- Keeps a drive pinion on a gearbox shaft.
- Datum: the pinion's free end face. The 16 mm shaft ends 1 mm inside it and has an M5 thread, 15 mm deep.
- The pinion's keyway reaches 10.3 mm from the axis and is open at this face.
- A guard's floor lies 8 mm beyond the datum. An M5 button head, 2.75 mm high, must fit in that space too.
- The teeth give no thrust along the shaft, but the drive reverses often.
- Steel dust around it.
- Annual need: 60.

With the shaft ending 1 mm inside the pinion, a washer across the bore presses on the pinion alone and holds it against its shoulder.

The diameter is 21 mm. That covers the 16 mm bore and nearly all of the keyway, whose floor lies 10.3 mm from the axis, so the key cannot work its way out. At 3 mm thick, with a 2.75 mm screw head, it leaves 2.25 mm to the guard.

The 5.5 mm hole clears an M5 screw. A 16 mm screw then reaches 12 mm into the shaft.

It is drilled and parted off from free-cutting bar in one chucking. Tumbling takes off the burrs, and blackening gives light rust protection.

CAD program (build123d, mm):

```python
"""Pinion washer."""

from build123d import *

CLEARANCE = {3: 3.4, 4: 4.5, 5: 5.5, 6: 6.6, 8: 9, 10: 11, 12: 14, 16: 18}
Z = Vector(0, 0, 1)
CUT = Mode.SUBTRACT
UPWARD, DOWNWARD = (Align.CENTER, Align.CENTER, Align.MIN), (Align.CENTER, Align.CENTER, Align.MAX)


def facing(way, points, along=None):
    """Places whose z axis is way."""
    return [Location(Plane(p, x_dir=along, z_dir=way)) for p in points]


def boss(way, points, d, height):
    with Locations(*facing(way, points)):
        Cylinder(d / 2, height, align=UPWARD)


def hole(way, points, d, depth):
    """Holes into the face that looks along way."""
    with Locations(*facing(way, points)):
        Cylinder(d / 2, depth, align=DOWNWARD, mode=CUT)


PINION_WASHER = (21, 3)

with BuildPart() as washer:
    boss(Z, [(0, 0, 0)], *PINION_WASHER)
    hole(-Z, [(0, 0, 0)], CLEARANCE[5], PINION_WASHER[1])

result = washer.part
```
